A robot arm of 280 kg hangs under the 10 mm bottom plate of a hollow steel beam, 400 mm wide, and needs a true seat there. Measured from the arm's vertical axis, its iron base has a 376 mm square flange, 30 mm thick, with four M20 × 50 screws on a 330 mm square, and 10 mm dowels 118 mm forward and 170 mm to either side. The base's round wall, 412 mm across outside and 374 mm inside, stands out past the flange's sides. Behind, a terminal box 212 mm wide and open at the top reaches back to 380 mm and must be closed. Cables pass between beam and base up to about 110 mm to either side of the axis. The joint must stand a tilting moment of 2,450 N m. The beam is welded before the seat is finished. 100 a year.

The beam's 10 mm plate is too thin to thread for M20 and is not flat after welding. I weld on a plate of S355, plasma-cut 30 mm thick, and mill it to 25 mm afterwards. The threads go right through. The screws fill 50 − 30 = 20 mm of them, once their diameter, which is enough in S355. The beam's plate lies behind these holes, so the drill goes on through it, 35 mm in all, and the tap can run out. At worst the tilt acts along the square's diagonal and loads one screw with 2,450 / 0.467 = 5.2 kN. Its quarter of the arm's weight adds 280 × 9.81 / 4 = 0.7 kN. The sum, 5.9 kN, is little for M20.

The main field is 390 mm square. That holds the flange and leaves 5 mm of the beam's width on each side for the weld. The base's round wall overhangs the pad by 11 mm at the middle of the front and of both sides, where 8 mm of it still bears and keeps the base closed. A tongue 220 mm wide runs back to 380 mm and forms the terminal box's lid, so the box needs no cover of its own on that side. The window is 200 × 260 mm with 50 mm corners, its long side across, where the leads pass. Threads and dowel holes are made in the milled face, so they share its accuracy.

CAD program (OpenSCAD, mm):

```openscad
// Arm pad.

$fn = 96;

FLANGE_LEFT = 25;
DUCT_W = 200;  // windows for the cables
DUCT_D = 260;
DUCT_R = 50;
ARM_PAD = 390;
PAD_R = 12;
BASE_BOLTS = 330;
BASE_BOLT_D = 20;
BASE_DOWELS = [118, 170];
BASE_DOWEL_D = 10;
BASE_BOX = [380, 106, 184];

module arm_pad_outline() {
    tongue = BASE_BOX[1] + 4;
    // inner corners, then outer corners
    offset(r = -PAD_R) offset(delta = PAD_R)
        offset(r = PAD_R) offset(delta = -PAD_R)
            union() {
                square(ARM_PAD, center = true);
                // its tongue closes the base's terminal box
                translate([-BASE_BOX[0], -tongue])
                    square([BASE_BOX[0], 2 * tongue]);
            }
}

module base_spots() {
    for (x = [-1, 1], y = [-1, 1])
        translate([x * BASE_BOLTS / 2, y * BASE_BOLTS / 2])
            children();
}

module base_dowel_spots() {
    for (y = [-1, 1])
        translate([BASE_DOWELS[0], y * BASE_DOWELS[1]])
            children();
}

module duct() {
    offset(r = DUCT_R)
        square([DUCT_W - 2 * DUCT_R, DUCT_D - 2 * DUCT_R], center = true);
}

// z = 0 is the face that is welded on; the seat looks up.
module arm_pad() {
    linear_extrude(FLANGE_LEFT)
        difference() {
            arm_pad_outline();
            duct();
            base_spots() circle(d = BASE_BOLT_D);
            base_dowel_spots() circle(d = BASE_DOWEL_D);
        }
}

arm_pad();
```
